- Job: keep a beam trolley from tipping sideways, and catch it if a wheel fails. One pad works at each edge of the beam's lower flange.
- Datum: the beam's middle plane and the underside of its flange.
- Flange: 64 mm wide, 6.3 mm thick.
- The pad is carried by the trolley's side plate, whose inner face is 40 mm from the middle plane.
- The wheels guide the trolley with 1 mm of play to each side. The pad must not rub in normal running.
- Along the beam there is 54 mm free between the wheels' rims.
- Loads: 1.3 kN on the flange's underside when the empty lifter is pulled 40° aside; 2 kN on its top if both wheels of one side fail.
- Indoors, with oil mist and glass dust.
- 240 a year.

The pad has to reach both over and under the flange edge, so it is a C-shaped hook. I cut it by laser from 15 mm S355 and zinc plate it.

The jaw is 9.8 mm high: 1.5 mm clear above the flange and 2 mm below. Its back stands 1.5 mm off the flange edge, more than the wheels' 1 mm of play, so it doesn't rub. The lips reach in to 22 mm from the beam's middle and overlap the flange by 10 mm.

The weakest place is the 6.5 mm of steel behind the jaw. With 1.3 kN at the tip of the lower lip, the lever is 14.75 mm: 19.2 N m over 106 mm³ gives 182 MPa, plus 13 MPa of pull. S355 bears that.

Two M5 threads are tapped into the back, above the jaw, where the steel is 18 mm deep. Screws through the side plate hold the pad; to change it, that plate is taken off the beam.

The model, in CadQuery:

```python
"""Guide pad. x is measured from the beam's middle plane; y runs up, with the flange's underside at y = 127; z runs along the beam."""

import cadquery as cq

BLOCK = (80, 110, 30)
RAIL = (64, 120, 4.4, 6.3, 7)
RAIL_Z = 127
PAD_T, PAD_IN, PAD_LOW, PAD_TOP, PAD_PLAY, PAD_DROP, PAD_SCREWS = 15, 22, 114, 160, 1.5, 2, (141, 152)  # the wheels' flanges guide; the steel pads keep the trolley from tipping, and catch it if a wheel fails
PAD_JAW = [(PAD_IN, RAIL_Z + RAIL[3] + PAD_PLAY), (RAIL[0] / 2 + PAD_PLAY, RAIL_Z + RAIL[3] + PAD_PLAY), (RAIL[0] / 2 + PAD_PLAY, RAIL_Z - PAD_DROP), (PAD_IN, RAIL_Z - PAD_DROP)]
PAD = [(PAD_IN, PAD_LOW), (BLOCK[0] / 2, PAD_LOW), (BLOCK[0] / 2, PAD_TOP), (PAD_IN, PAD_TOP), *PAD_JAW]


def cutter(at, tap, d, tap_depth, depth):
    """A tapped hole that runs along -x; depth: to the drill's tip."""
    tip = depth - 0.3 * d
    return (
        cq.Workplane("XY", origin=at)
        .polyline([
            (0, 0),
            (0, tap / 2),
            (-tap_depth, tap / 2),
            (-tap_depth, d / 2),
            (-tip, d / 2),
            (-depth, 0.005),
            (-depth, 0),
        ])
        .close()
        .revolve(360, (0, 0, 0), (1, 0, 0))
    )


piece = (
    cq.Workplane("XY")
    .polyline(PAD)
    .close()
    .extrude(PAD_T)
    .edges("|Z")
    .edges("<X")
    .edges("<Y or >Y")
    .fillet(2)
)
for y in PAD_SCREWS:
    piece = piece.cut(cutter((BLOCK[0] / 2, y, PAD_T / 2), 5, 4.2, 14, 17))

result = piece
```
